A swivelling arm carries a 5 kg control screen. At its elbow, a single forearm link 20 mm thick turns between two upper links, and 22 mm of space is left above it and below it. Fill those two spaces; 120 pieces a year.

An M8 bolt runs through the whole stack on the pivot's axis. Its lock nut squeezes the stack, so that friction holds the screen where the operator leaves it. The forearm's end is a round eye, 25 mm in diameter. A hardened 5 mm pin is pressed into each upper link, parallel to the bolt and 8.5 mm from it. It passes through your space into a curved groove in the forearm, where it limits the swing. The piece must stay with the upper link and not turn with the forearm.

People see this joint and touch it.

Friction holds the screen, and the same squeeze holds better the farther from the bolt it acts, so the spacer should press on the forearm as far out as it can. I make it a plain disc of 25 mm diameter, the same as the eye, and 22 mm long to fill the space. Disc and eye then line up, with no ledge between them to catch a sleeve.

The bolt gets an 8.2 mm hole. A second hole of 5.1 mm, 8.5 mm off the axis, lets the stop pin through. The pin also keys the spacer to the upper link, so all the sliding happens at the forearm's face. At 25 mm diameter, 1.45 mm of metal is left outside the pin's hole, 0.95 mm where the rims are chamfered, and 1.85 mm between the holes. The stopping load on the pin runs across the disc, not toward these thin walls. How hard a push the stop stands is to be tested.

It is faced and drilled from round 6061 bar, with a small jig for the pin hole, and powder coated on its outside only. Both holes are plugged and both end faces masked for that: a coat of just 0.06 mm would narrow the pin hole to 4.98 mm, too tight for the pin, and on the end faces it would creep and wear under the bolt's squeeze, so that the friction fades.

The model, in build123d:

```python
"""Elbow spacer."""

from collections import namedtuple
from build123d import *

UP, DOWN = Vector(0, 0, 1), Vector(0, 0, -1)
CUT = Mode.SUBTRACT
LEAD_IN = 0.5
Holes = namedtuple("Holes", "kind d points along depth blind sink pitch")


def drilled(d, points, along, depth, blind=False, sink=0):
    return Holes("drill", d, points, along, depth, blind, sink, 0)


ARM_FOOT = (20, 64, 64)
LINK = 20
PIVOT_HOLE = 8.2
EYE_D = 25
ELBOW_SPACER = [(EYE_D, (ARM_FOOT[2] - LINK) / 2)]
STOP_PIN_D = 5
STOP_PIN_R = 8.5
ELBOW_SPACER_HOLES = [drilled(d, [(x, 0, ELBOW_SPACER[0][1])], DOWN, ELBOW_SPACER[0][1]) for d, x in ((PIVOT_HOLE, 0), (STOP_PIN_D + 0.1, STOP_PIN_R))]


def on(point, out=UP, across=None):
    """A place at a point, with its z along out and its x along across."""
    return Location(Plane(origin=Vector(point), x_dir=across, z_dir=out))


def outline(points, plane=Plane.XY):
    with BuildSketch(plane) as sketch:
        with BuildLine():
            Polyline(*points, close=True)
        make_face()
    return sketch.sketch


def spun(points, mode=Mode.ADD):
    """Revolves (radius, z) points about z."""
    revolve(outline(points, Plane.XZ), Axis.Z, mode=mode)


def stepped(steps, lead_in=LEAD_IN):
    """(radius, z) along the outside of a turned piece, with a chamfer on every outer corner."""
    points, z = [], 0
    for before, (d, length), after in zip([(0, 0), *steps], steps, [*steps[1:], (0, 0)]):
        r = d / 2
        points += [(r - lead_in, z), (r, z + lead_in)] if before[0] < d else [(r, z)]
        z += length
        points += [(r, z - lead_in), (r - lead_in, z)] if after[0] < d else [(r, z)]
    return [(0, 0), *points, (0, z)]


def drill_size(row):
    return {"tap": round(row.d - row.pitch + 0.01, 1), "ream": round(row.d - 0.2, 1) if row.d < 13 else round(row.d) - 0.25}.get(row.kind, row.d)


def drill_depth(row):
    """To the end of the drill's full diameter."""
    return row.depth + row.blind * {"tap": 3 * row.pitch, "ream": 1}.get(row.kind, 0)


def bore(rows):
    for row in rows:
        r, pilot, end = row.d / 2, drill_size(row) / 2, drill_depth(row)
        mouth = [(row.sink / 2, 0), (r, row.sink / 2 - r)] if row.sink else [(r, 0)]
        floor = [(pilot, row.depth), (pilot, end)] if end > row.depth else []
        point = 0.6 * pilot if row.blind and row.kind != "flat" else 0
        with BuildPart(mode=Mode.PRIVATE) as hole:
            spun([(0, 0), *mouth, (r, row.depth), *floor, (0, end + point)])
        with Locations(*[on(p, row.along) for p in row.points]):
            add(hole.part, mode=CUT)


steps = ELBOW_SPACER
holes = ELBOW_SPACER_HOLES

with BuildPart() as part:
    spun(stepped(steps))
    bore(holes)

result = part.part
```
